Motors travel by parcel, and until the buyer plugs in the cable this cap keeps dirt and knocks away from the contacts of the encoder's connector. It goes over an upright plastic shroud, 19.6 × 9.6 mm outside with 4 mm corners and 1° of draft, whose rim stands 4.7 mm above the land round it; that land is about 23 × 13.4 mm, and the contacts end below the rim. It must stay on when shaken, come off by hand without a tool, and rise no more than 10 mm above the land; 60,000 a year.

The cap must grip without a latch and let go by hand, so it is a soft thermoplastic elastomer. It moulds in one piece on a core of the shroud's shape, with the parting line round the widest part of the outside, 3 mm above the rim, and the gate on that line, so neither half of the mould has an undercut.

The hollow is 19 × 9 mm at its mouth, 0.3 mm tight on each side, and has the shroud's 1° of draft, so it grips over the whole height. A 0.6 mm chamfer leads it on. The hollow is 4.6 mm deep. The cap therefore stops on the shroud's rim, 0.1 mm above the land, and never touches the contacts.

Above the chamfer the side wall is about 2.5 mm thick, to cushion a knock; at the shoulder, over the ends of the shroud's rim, it is only about 1.4 mm. The outside swells slightly, from 23.8 to 24.3 mm in length, which gives the fingers a hold. The top closes to a small point, 8.1 mm above the cap's rim.

CAD program (build123d, mm):

```python
"""Encoder cap; z = 0 is its rim, 0.1 above the land, and z points to its top.

The shroud's height of 9 and SIGNAL_CAP_AT count from the connector's underside, 4.3 below the land.
"""

from build123d import *

DRAFT = 1
SIGNAL_SHROUD = (19.6, 9.6, 9, 4)
SIGNAL_CAP = [(0, 23.8, 13.8, 3.4), (1, 24, 14, 3.4), (2, 24.2, 14.2, 3.4), (3, 24.3, 14.3, 3.4), (4, 24, 14, 3.4), (5.2, 22.5, 12.6, 3.4),
              (6, 19.4, 10.6, 3.4), (6.5, 13.4, 7.8, 3), (7, 7.4, 5.2, 2.3), (7.7, 3.8, 3.2, 1.5), (8.1, 1.2, 1.1, 0.5)]
SIGNAL_CAP_AT = 4.4
CAP_GRIP, CAP_MOUTH = 0.3, 0.6


def shroud_outline(size, inset=0):
    with BuildSketch() as outline:
        RectangleRounded(size[0] - 2 * inset, size[1] - 2 * inset, size[3] - inset)
    return outline.sketch


rows = SIGNAL_CAP
shroud = SIGNAL_SHROUD
rim = SIGNAL_CAP_AT

with BuildPart() as cap:
    for height, length, width, radius in rows:
        with BuildSketch(Plane.XY.offset(height)):
            RectangleRounded(length, width, radius)
    loft()
    extrude(shroud_outline(shroud, CAP_GRIP), amount=shroud[2] - rim, taper=DRAFT, mode=Mode.SUBTRACT)
    chamfer(cap.faces().sort_by(Axis.Z)[0].inner_wires()[0].edges(), CAP_MOUTH)  # lead-in

result = cap.part
```
